Design one of the two crossed levers of a cuticle nipper, with its cutting edge, pivot plate and handle; 120,000 are needed a year, and they are steam sterilised at 134 °C. Measured from the pivot axis in the plane where the levers rub, the other lever's plate lies above, 2.75 mm thick and 8 mm wide, reaching 8.6 mm fore and aft with ends slanted 24 degrees; its edge meets this one on the centre plane, from 20.4 mm ahead and 2.75 mm up to 13.2 mm ahead and 5.65 mm up. A 3 mm pin is held fast here, its 90 degree head flush 2.75 mm below. A spring tip 2.2 mm wide slides along the handle's inner side, from 16.1 mm behind and 3.5 mm aside (jaws shut) to 20.3 mm and 4.3 mm (at rest), where it can jam unless the surface at that end is nearly parallel to the centre plane. The hand squeezes with 30 N, 63 mm behind, for some 300,000 nips.

The edge must stay keen, and the nip reaches 30 x 63 / 13.2 = 143 N at its heel. I choose stainless 420, drop forged, milled soft, then hardened and ground.

The jaw stands above the plate that carries it, so the load turns a corner at the front step. That corner is a groove of 1.5 mm radius, sunk 0.5 mm into the 2.75 mm plate. The steps stand 9.3 mm from the pivot and clear the other plate, so only the edges stop the closing.

The blade's wedge is 25 degrees, with a 0.3 mm land at 40 degrees against rolling. A hollow behind it lets skin out.

The handle is half round, about 3 mm deep and up to 8 mm wide, with a flat inner face. A track of 11 mm radius, 3.2 mm wide and 1.1 mm deep, gives the spring tip its slope and 0.5 mm of room each side. Bending there is 1,380 N mm / 4.6 mm³ = 300 MPa.

CAD program (CadQuery, mm):

```python
"""Plain lever."""

from math import atan, atan2, cos, degrees, hypot, radians, sin, sqrt, tan
import cadquery as cq

THICK, WIDTH, TAPER = 5.5, 8, 1             # at the rivet; each side narrows toward the jaw by this angle
STEP, STEP_SLANT = 9.3, 24                  # the steps at both ends of the lap, on the centre line
STEP_R = 0.3                                # at the foot of a step
FOOT_R, FOOT_DEPTH = 1.5, 0.5               # round groove at the foot of the plain lever's front step, which carries its jaw
SEAM, ROOT_R = 0.7, 1.6                     # between a step and the other lever's plate; the plate's root
NECK, NECK_SPREAD, NECK_R = 13, 28, 8       # the joint's side runs out into the handle
TIP, HEEL, HEEL_RISE = -20.4, -13.2, 2.9    # ends of the cutting edge
HEEL_SLOPE, HEEL_R = 55, 3.2                # the sweep from the heel down to the joint's face
FLANK, FLANK_R = -8, 21                     # the side curves from here to the tip
CHIN, CHIN_R = -9, 12                       # the underside sweeps up from here to the tip
FACET = 37                                  # fall of the outer facet
WEDGE = 25                                  # between the facet and the inner bevel
LAND, LAND_WEDGE = 0.3, 40                  # honed along the edges of the riveted pair
HAIRLINE = 0.02                             # each heel is honed back, so that the tips touch first
WINDOW = 0.9                                # between the shut jaws, behind the edges
HOLLOW_R, HOLLOW_TURN, HOLLOW_RUN = 1.6, 40, 0.6    # the hollow ends early, to keep the jaw's root strong
CROTCH_X, CROTCH_GAP, CROTCH_R = 10.7, 0.5, 3
SPREAD, STRAIGHT, BOW_R, HANDLE = 21, 42, 40, 72.5
GROOVE_AT, GROOVE_W, GROOVE_DEPTH = 24.2, 1.3, 0.4  # the round cross groove, which fades toward the inner face
SCOOP = [(0.6, 6, 9), (1.6, 4.5, 6.8), (3, 3.6, 5.7), (5, 3.3, 5.4)]    # sections: place, depth, width
BOW = [(STRAIGHT, 3, 7.8), (52, 2.7, 8), (60, 2.4, 7), (66, 2.1, 5.4), (70, 1.8, 3.8), (71.8, 1.5, 2.6), (HANDLE, 0.8, 0.8)]
CREST = 0.3                                 # a section is widest this far from the inner face
BELLY = 1.4                                 # forged crown on the inner face, which is milled flat
TRACK_AT, TRACK_R, TRACK_W, TRACK_DEPTH = 6.5, 11, 3.2, 1.1     # in the plain lever: its slope leads the leaf's tip forward
SINK = 5
RIVET_TAIL = 3                              # set fast in the plain lever
OVER, FAR = 0.2, 25                         # how far outlines and cuts run past the metal
TOP, SIDE, PLATE = THICK / 2, WIDTH / 2, STEP - SEAM
SLANT, LAP = tan(radians(STEP_SLANT)), 2 * STEP * cos(radians(STEP_SLANT))
EDGE_SLOPE = degrees(atan(HEEL_RISE / (HEEL - TIP)))
HOLLOW_LEAN = degrees(atan(cos(radians(EDGE_SLOPE)) / tan(radians(FACET + WEDGE))))
O, X, Y, Z = (0, 0, 0), (1, 0, 0), (0, 1, 0), (0, 0, 1)
BEVEL = cq.Location((TIP, 0, TOP), Y, -EDGE_SLOPE) * cq.Location(O, X, FACET + WEDGE)
HEEL_SET = degrees(atan(HAIRLINE / cos(radians(FACET + WEDGE)) / hypot(HEEL - TIP, HEEL_RISE)))
FACET_FACE = BEVEL * cq.Location((0, LAND * sin(radians(LAND_WEDGE - WEDGE)) / sin(radians(WEDGE)), 0), X, -WEDGE)
LAND_FACE = BEVEL * cq.Location(O, Z, -HEEL_SET) * cq.Location(O, X, -LAND_WEDGE)
HOLLOW = cq.Location((TIP, 0, TOP), X, -HOLLOW_LEAN)
CROTCH = cq.Location((CROTCH_X, CROTCH_GAP / 2, 0), Z, SPREAD)
TRACK = CROTCH * cq.Location((TRACK_AT, TRACK_DEPTH - TRACK_R, 0))


def station(place):
    """Frame on the handle's inner face: x along the handle, y outward."""
    turn = degrees(max(place - STRAIGHT, 0) / BOW_R)
    return CROTCH * cq.Location((min(place, STRAIGHT), -BOW_R, 0), Z, -turn) * cq.Location((0, BOW_R, 0))


def section(place, depth, width):
    """A section of the handle as forged: half round outside, with a drafted crown on its inner face."""
    z = width / 2
    flank = 0.1 * z - BELLY
    outline = (
        cq.Workplane("YZ")
        .moveTo(CREST, z)
        .bezier([(0.75 * depth, z), (depth, 0.65 * z), (depth, 0)], includeCurrent=True)
        .bezier([(depth, -0.65 * z), (0.75 * depth, -z), (CREST, -z)], includeCurrent=True)
        .bezier([(flank, -z), (flank, -0.9 * z), (-BELLY, 0)], includeCurrent=True)
        .bezier([(flank, 0.9 * z), (flank, z), (CREST, z)], includeCurrent=True)
        .close()
    )
    return outline.val().moved(station(place))


def loft(rows, ruled=False):
    """A length of the handle through sections, each given as a vector of place, depth and width."""
    return cq.Solid.makeLoft([section(*row.toTuple()) for row in rows], ruled)


def shank():
    """The forged handle with its scooped neck, groove and bow, on a block from which the head is shaped."""
    scoop, bow_rows = [cq.Vector(*row) for row in SCOOP], [cq.Vector(*row) for row in BOW]
    taper = cq.Edge.makeLine(scoop[-1], bow_rows[0])
    bow = cq.Edge.makeSpline(bow_rows, tangents=[taper.tangentAt(1), (bow_rows[-1] - bow_rows[-2]).normalized()])
    root = taper.positionAt((GROOVE_AT - SCOOP[-1][0]) / (STRAIGHT - SCOOP[-1][0]))
    lip = taper.tangentAt(0) * (GROOVE_W / 2)
    groove = [root + lip * u - cq.Vector(0, 1, 0.5) * (GROOVE_DEPTH * (1 - u * u)) for u in (k / 4 for k in range(-4, 5))]

    body = cq.Workplane(obj=loft(scoop))
    for start, end in ((scoop[-1], root - lip), (root + lip, bow_rows[0])):
        body = body.union(loft([start + (end - start) * (k / 5) for k in range(6)], ruled=True))
    body = body.union(loft(groove))
    body = body.union(loft([bow.positionAt(sin(radians(angle))) for angle in range(0, 91, 3)]))
    block = cq.Workplane().box(2 * FAR, 2 * FAR, FAR).translate((-FAR, 0, 0))
    return body.union(block.val().moved(station(SCOOP[0][0])))


def side(x, hand):
    """A point on the joint's side at +y (hand 1) or -y (hand -1)."""
    return cq.Vector(x, hand * (SIDE + x * tan(radians(TAPER))))


def rounded(path, points, radii):
    """Draw lines from the first point to the last, with a radius (or 0) at each corner between them."""
    points = [cq.Vector(point) for point in points]
    for before, corner, after, radius in zip(points, points[1:], points[2:], radii):
        if radius == 0:
            path = path.lineTo(corner.x, corner.y)
            continue
        back, ahead = (before - corner).normalized(), (after - corner).normalized()
        half = back.getAngle(ahead) / 2
        start, end = corner + back * (radius / tan(half)), corner + ahead * (radius / tan(half))
        middle = corner + (back + ahead).normalized() * (radius / sin(half) - radius)
        path = path.lineTo(start.x, start.y).threePointArc(middle, end)
    return path.lineTo(points[-1].x, points[-1].y)


def plan():
    """The lever from above: neck, plate, jaw, plate, inner face of the handle."""
    spread = radians(NECK_SPREAD)
    run_out = side(NECK, 1) + cq.Vector(NECK_R * cos(spread), NECK_R * sin(spread))
    nose, corner, bow = (TIP - 2 * OVER, OVER), PLATE - SIDE * SLANT, station(STRAIGHT).toTuple()[0]
    path = cq.Workplane("XY", origin=(0, 0, -FAR)).moveTo(run_out.x, run_out.y)
    path = rounded(
        path,
        [run_out, side(NECK, 1), side(-corner, 1), (-PLATE - WINDOW / 2 * SLANT, -WINDOW / 2),
         (HEEL + ROOT_R, -WINDOW / 2), (HEEL, OVER), nose],
        [NECK_R, 0, ROOT_R, ROOT_R, 0],
    )
    path = path.radiusArc(side(FLANK, -1), -FLANK_R)
    path = rounded(
        path,
        [side(FLANK, -1), side(corner, -1), (PLATE + CROTCH_GAP / 2 * SLANT, CROTCH_GAP / 2),
         (CROTCH_X, CROTCH_GAP / 2), bow],
        [0, ROOT_R, CROTCH_R],
    )
    path = path.radiusArc(station(HANDLE + 2).toTuple()[0], BOW_R)
    return path.lineTo(HANDLE + FAR, FAR).lineTo(run_out.x, FAR).close()


def elevation():
    """The head from the side: top face, heel, chin, bottom face."""
    run, end = 1 / tan(radians(HEEL_SLOPE)), NECK + SIDE
    peak = TOP + HEEL_RISE + OVER
    path = rounded(
        cq.Workplane("XZ", origin=(0, FAR, 0)).moveTo(end, TOP),
        [(end, TOP), (HEEL + HEEL_RISE * run, TOP), (HEEL - OVER * run, peak), (TIP, peak), (TIP, TOP),
         (CHIN, -TOP), (end, -TOP)],
        [HEEL_R, 0, 0, 0, CHIN_R],
    )
    return path.lineTo(end, -FAR).lineTo(HANDLE + FAR, -FAR).lineTo(HANDLE + FAR, FAR).lineTo(end, FAR).close()


def hollow():
    """The inner bevel and its run-out, seen along the bevel's fall."""
    x, y = HEEL - TIP, -HEEL_RISE * sin(radians(HOLLOW_LEAN))
    fall = atan2(y, x)
    rise = fall + radians(HOLLOW_TURN)

    def bend(start, end):
        return HOLLOW_R * (sin(end) - sin(start)), HOLLOW_R * (cos(start) - cos(end))

    return (
        cq.Workplane("XY", origin=(0, 0, -FAR))
        .moveTo(-0.2 * x, -0.2 * y)
        .lineTo(x, y)
        .tangentArcPoint(bend(fall, rise))
        .polarLine(HOLLOW_RUN, degrees(rise))
        .tangentArcPoint(bend(rise, radians(90)))
        .line(0, TOP)
        .hLineTo(-0.2 * x)
        .close()
    )


def lap():
    """The lap from the side; the front step sweeps down into its groove."""
    foot = FOOT_R - LAP / 2
    return (
        cq.Workplane("XZ", origin=(0, FAR / 2, 0))
        .moveTo(-LAP / 2, 2 * THICK)
        .lineTo(-LAP / 2, FOOT_R - FOOT_DEPTH)
        .threePointArc((foot, -FOOT_DEPTH), (foot + sqrt(FOOT_R**2 - (FOOT_R - FOOT_DEPTH) ** 2), 0))
        .lineTo(LAP / 2 - STEP_R, 0)
        .tangentArcPoint((STEP_R, STEP_R))
        .lineTo(LAP / 2, 2 * THICK)
        .close()
    )


# sides of the head, inner face of the handle
part = shank().intersect(plan().extrude(2 * FAR))

# joint faces, heel and chin
part = part.intersect(elevation().extrude(2 * FAR))

# outer facet and land
waste = cq.Workplane().box(FAR, FAR, THICK, centered=(True, True, False)).val()
part = part.cut(waste.moved(FACET_FACE)).cut(waste.moved(LAND_FACE))

# inner bevel and window
part = part.cut(hollow().extrude(2 * FAR).val().moved(HOLLOW))

# lap
part = part.cut(lap().extrude(FAR).rotate(O, Z, STEP_SLANT))

# rivet hole
underside = cq.Workplane(cq.Plane(origin=(0, 0, -TOP), xDir=(1, 0, 0), normal=(0, 0, -1)))
part = part.copyWorkplane(underside).pushPoints([(0, 0)]).cskHole(RIVET_TAIL, SINK, 90)

# track of the leaf's tip
part = part.cut(cq.Workplane().cylinder(TRACK_W, TRACK_R).val().moved(TRACK))

result = part.mirror("XZ")
```
